In a small relay the coil's bobbin sits on an iron core that is riveted to the flat leg of a bent yoke. This piece goes between bobbin and leg, and also screens the leg's side edges from the coil's bare wire ends. Sizes count from the core's axis and the leg's front face.

- Leg: 15.4 wide, 1.8 thick; its bend, of inner radius 0.9, begins 7.3 above the axis.
- Leg's tongue: 6.0 wide, in the middle; it bends forward with the same inner radius, from 10.0 below the axis.
- Core: 4.5 diameter.
- Bobbin's flange: 1.0 in front of the leg, give or take moulding tolerance. The riveting must leave no rattle.
- Cover's walls: 8.8 to each side.
- Coil terminals: 2.85 to 3.35 in front of the leg, 5.2 to 8.6 to each side, tops 10.2 below the axis. Keep clear for soldering.
- Coil at about 105 °C; flame class V-0.
- 1,000,000 a year.

Two jobs, filling a 1.0 mm space without rattle and covering the leg's edges, fit one moulding in PBT-GF30 V0, which stands the coil's heat.

The liner is 0.8 thick. Four pips, blunt cones 1.0 across and 0.4 high, fill the rest and crush as the core is riveted. Pips 0.2 high would only just reach a flange in its nominal place: a bobbin 0.1 short would leave 0.1 of play, and the coil would rattle. With the flange 0.9 to 1.1 in front of the leg, the cones crush by 0.3 to 0.1, so even a liner 0.05 thin leaves no play. The hole is 4.7, which clears the core by 0.1 all round. The liner ends 7.3 above the axis, where the yoke's radius begins. Its foot, 10.3 below the axis, reaches 0.3 past the start of the tongue's bend, where a square edge would run 0.05 into the steel; a bevel on the lower rear edge, 0.4 high, 0.15 deep and 7.0 wide, clears the bend.

Along each edge of the leg runs a wing 0.9 thick. It starts flush with the leg's rear face and stands 3.2 in front of it, with 0.05 of clearance on the iron. Over both wings the piece is 17.3 wide, inside the cover's 17.6.

The wings' lower front corners are cut off, 2.4 by 5, to leave the coil terminals free for soldering. Everything draws along the core's axis, so the tool needs no slides.

The part in CadQuery (millimetres):

```python
"""Insulator. A liner between bobbin and yoke, with a wing along each edge of the yoke's leg."""

import cadquery as cq

DRAFT = 0.5
PLAY = 0.1
WIDTH = 20.7
RIB_T = 0.9
YOKE_X = -12.1
YOKE_T = 1.8
YOKE_W = 15.4
YOKE_R = 0.9
YOKE_TOP = 33.5
BEND_Z = YOKE_TOP - YOKE_T - YOKE_R
AXIS_Z = 23.5
CORE_D = 4.5
LINER_T, PIP_H, WING_X, WING_Z, WING_TOP = 0.8, 0.4, -7.1, 13.2, 32.4
BEVEL_W, BEVEL_H, BEVEL_T = 7.0, 0.4, 0.15

y, front, foot = (YOKE_W + PLAY) / 2, WING_X - YOKE_X - YOKE_T, WING_Z - AXIS_Z
liner_top, wing_top = BEND_Z - AXIS_Z, WING_TOP - AXIS_Z

insulator = (
    cq.Workplane("YZ")
    .moveTo(0, (foot + liner_top) / 2)
    .rect(2 * (y + 0.4), liner_top - foot)
    .extrude(LINER_T)
)

for s in (-1, 1):
    for reach in (front, -YOKE_T):
        wing = (
            cq.Workplane("YZ")
            .moveTo(s * (y + RIB_T / 2), (foot + wing_top) / 2)
            .rect(RIB_T, wing_top - foot)
            .extrude(reach, taper=DRAFT)
        )
        insulator = insulator.union(wing)

insulator = insulator.cut(
    cq.Workplane("XZ")
    .polyline([(LINER_T, foot), (front, foot), (front, foot + 5)])
    .close()
    .extrude(WIDTH, both=True)
)
insulator = insulator.cut(cq.Workplane("YZ").circle(CORE_D / 2 + PLAY).extrude(LINER_T))

# a bevel on the lower rear edge clears the bend of the yoke's tongue
insulator = insulator.cut(
    cq.Workplane("XZ")
    .polyline([(0, foot), (BEVEL_T, foot), (0, foot + BEVEL_H)])
    .close()
    .extrude(BEVEL_W / 2, both=True)
)

# pips, blunt cones that crush whether the bobbin is long or short
insulator = insulator.union(
    cq.Workplane("YZ", origin=(LINER_T, 0, 0))
    .pushPoints([(-5, 0), (5, 0), (0, -5), (0, 5)])
    .eachpoint(lambda at: cq.Solid.makeCone(0.5, 0.1, PIP_H).moved(at), True)
)

result = insulator
```
